Each roller of a tote conveyor turns on a fixed axle, which must go in and out between rigid side frames without spreading them. The frames are 3.04 mm thick with inner faces 457.2 mm apart, have hexagon holes 11.5 mm across flats, and leave 41 mm free outside each inner face; the bearings' inner races, 19 mm outside with hexagon bores of 11.2 mm, end 207.25 mm either side of the roller's middle, and a spring of 16.4 mm outside diameter and 1.4 mm wire, 38 mm long in place and able to shorten by 20 mm more, bears on one of them. At worst a 90 kg tote rests on one roller, 883 N, which reaches the axle 215.75 mm either side of the middle; 6,300 are needed a year for dry indoor use.

Hexagon bar of 11.11 mm fits the frame holes and the races directly, so nothing has to be milled to stop the axle turning. It is S235, sawn to 495.3 mm, and each end stands 19 mm beyond the frame's inner face. Pushed 19 mm against the spring, one end clears its hole and the roller comes out.

Lugs staked up from two opposite flats locate everything. One pair stops against a race. The other stands 38 mm short of the opposite race and holds the spring. They measure 16.3 mm across, enough to catch the spring's 13.6 mm bore.

The pockets that the lugs' metal came from, 1.3 mm deep, are the weakest section. Half the load acts 14.4 mm from the frame's mid-thickness: 442 × 14.4 = 6.4 N m, or about 53 MPa on the 120 mm³ left there.

Chamfers of 1.6 mm on the corners help the ends find their holes.

The model, in CadQuery:

```python
"""Roller axle. One pair of lugs bears on a bearing's race, the other on the spring, so that an end can be pushed in."""

import math
import cadquery as cq

INCH = 25.4
LEFT, RIGHT = 1, -1
SIDES = (RIGHT, LEFT)


class Roller:
    def __init__(self, length, hexagon, axle):
        self.length = length
        self.hexagon = hexagon
        self.axle = axle


CARRIER = Roller(17.5 * INCH, 7 / 16 * INCH, 19.5 * INCH)
AXLE_CHAMFER = 1.6
RACE_IN = 15
SPRING_L = 38
LUG_L, LUG_W, LUG_H = 3, 4, 2.6  # staked up from two flats of the axle


def over_corners(flats):
    return 2 * flats / math.sqrt(3)


def axle_blank(roller):
    """Its ends are chamfered, so that they find the holes in the frame."""
    bar = (
        cq.Workplane("XY")
        .cylinder(roller.axle, over_corners(roller.hexagon) / 2 + 0.1)
        .edges("%CIRCLE")
        .chamfer(AXLE_CHAMFER + 0.1)
    )
    hexagon = cq.Workplane("XY").polygon(6, over_corners(roller.hexagon)).extrude(roller.axle / 2, both=True)
    return bar.intersect(hexagon)


roller = CARRIER
spring = SPRING_L

# The lugs are staked before the axle goes into its roller, not after fitting
seat = roller.length / 2 - RACE_IN
axle = axle_blank(roller)
for z, inward in ((-seat, 1), (seat - spring, -1)):
    lugs = (
        cq.Workplane("XY", origin=(0, 0, z + inward * LUG_L / 2))
        .pushPoints([(0, s * (roller.hexagon + LUG_H) / 2) for s in SIDES])
        .box(LUG_W, LUG_H, LUG_L)
    )
    # where the lug's metal came from
    pockets = (
        cq.Workplane("XY", origin=(0, 0, z + inward * 2 * LUG_L))
        .pushPoints([(0, s * (roller.hexagon - LUG_H / 2) / 2) for s in SIDES])
        .box(LUG_W, LUG_H / 2, 2 * LUG_L)
    )
    axle = axle.union(lugs).cut(pockets)

result = axle
```
